Background: a desk calendar stands on a folding cover, made like a book's case. This part stiffens the short upright section at the back, between two cloth hinges.

Requirements, with heights from the cover's underside:
- The lower fold line is at 0, where the base meets it at 90 degrees. The upper one is at 25.5 mm, where a strut folds forward to 86 degrees from upright.
- Base and strut are 2 mm thick inside their cloth. Each hinge gap is shared equally by the two parts beside it.
- Cloth 0.25 mm thick covers both faces and wraps the side edges. The wrapped width is 221 mm.
- A tray wall is glued to the inner face from 2.5 to 22.5 mm, and needs backing over that height.
- The strut pushes with 5 N at most.
- 3,000 a year, for indoor use.

The hinges set the height. A square fold has to swallow two boards and their linings, 2 x (2 + 0.25) = 4.5 mm, so I leave a 5 mm gap at each fold line. This board gives up half of each gap: 25.5 - 5 = 20.5 mm. It then runs from 2.5 to 23 mm and backs the whole of the tray wall.

Less a layer of cloth at each side, the width is 220.5 mm.

Once glued to the wall it carries almost nothing by itself, so 2 mm greyboard like its neighbours is enough, and the cover keeps one thickness. It is die-cut as a plain rectangle, with no holes or shaped corners for the cloth to follow.

The part in CadQuery (millimetres):

```python
"""Spine board, drawn lying flat: y is the height from the cover's underside, and z runs forward from the board's rear face."""

import cadquery as cq

COVER_W = 221
BOARD = 2
CLOTH = 0.25
HINGE_GAP = 5  # between two boards; a square fold takes twice a board and its lining
SPINE_H = 25.5  # up to the strut's hinge
BOARD_W = COVER_W - 2 * CLOTH

start = HINGE_GAP / 2
end = SPINE_H - HINGE_GAP / 2

result = (
    cq.Workplane("XY")
    .center(0, (start + end) / 2)
    .rect(BOARD_W, end - start)
    .extrude(BOARD)
)
```
